- Keeps one end of a suspension spring in place. The same part is wanted at the top and bottom of both springs in a robot.
- Spring: 46 mm outside, 3.6 mm wire, closed ends, pressing with 194 N at rest and 267 N at most.
- Each end stands on a 6 mm steel plate with an M6 thread on the spring's axis. The lower plate is 50 mm square.
- The lower plate swings with the wheel, 7 degrees one way and 6 the other, so the spring's ends don't stay parallel.
- At full compression the spring is 60 mm long. Nothing from the two ends may meet inside it.
- Damp floor air, some grit.
- 1,600 pieces a year.

The spring's bore is 46 - 7.2 = 38.8 mm. A 37 mm spigot leaves 0.9 mm all round, enough for the coil to tilt with the swinging plate without binding. It stands 7 mm above the flange, about two turns of wire, so it holds the closed end. A 2 mm chamfer leads the spring on.

The flange is 48 mm across and 3 mm thick, which puts the whole end coil on a flat face and stays within the 50 mm plate.

A 6.6 mm hole takes one M6 screw. Its head sits on the spigot and brings the height inside the spring to 13 mm. Two such ends leave 34 mm between them at full compression.

The load is small, so aluminium is enough, and it doesn't rust where the coil rubs. The part is round throughout and is turned from bar, with the parted face finished in a second set-up.

The model, in FreeCAD:

```python
"""Spring guide."""

import FreeCAD as App
import Part
from FreeCAD import Vector

CLEAR = {3: 3.4, 4: 4.5, 5: 5.5, 6: 6.6, 8: 9}  # ISO 273 medium
GUIDE_FLANGE, GUIDE_FLANGE_D, GUIDE_H, GUIDE_D, GUIDE_LEAD = 3, 48, 10, 37, 2

flange = Part.makeCylinder(GUIDE_FLANGE_D / 2, GUIDE_FLANGE)
guide = Part.makeCylinder(GUIDE_D / 2, GUIDE_H - GUIDE_LEAD - GUIDE_FLANGE, Vector(0, 0, GUIDE_FLANGE))
lead = Part.makeCone(GUIDE_D / 2, GUIDE_D / 2 - GUIDE_LEAD, GUIDE_LEAD, Vector(0, 0, GUIDE_H - GUIDE_LEAD))
bore = Part.makeCylinder(CLEAR[6] / 2, GUIDE_H + 2, Vector(0, 0, -1))

result = flange.multiFuse([guide, lead]).cut(bore).removeSplitter()
Part.show(result)
```
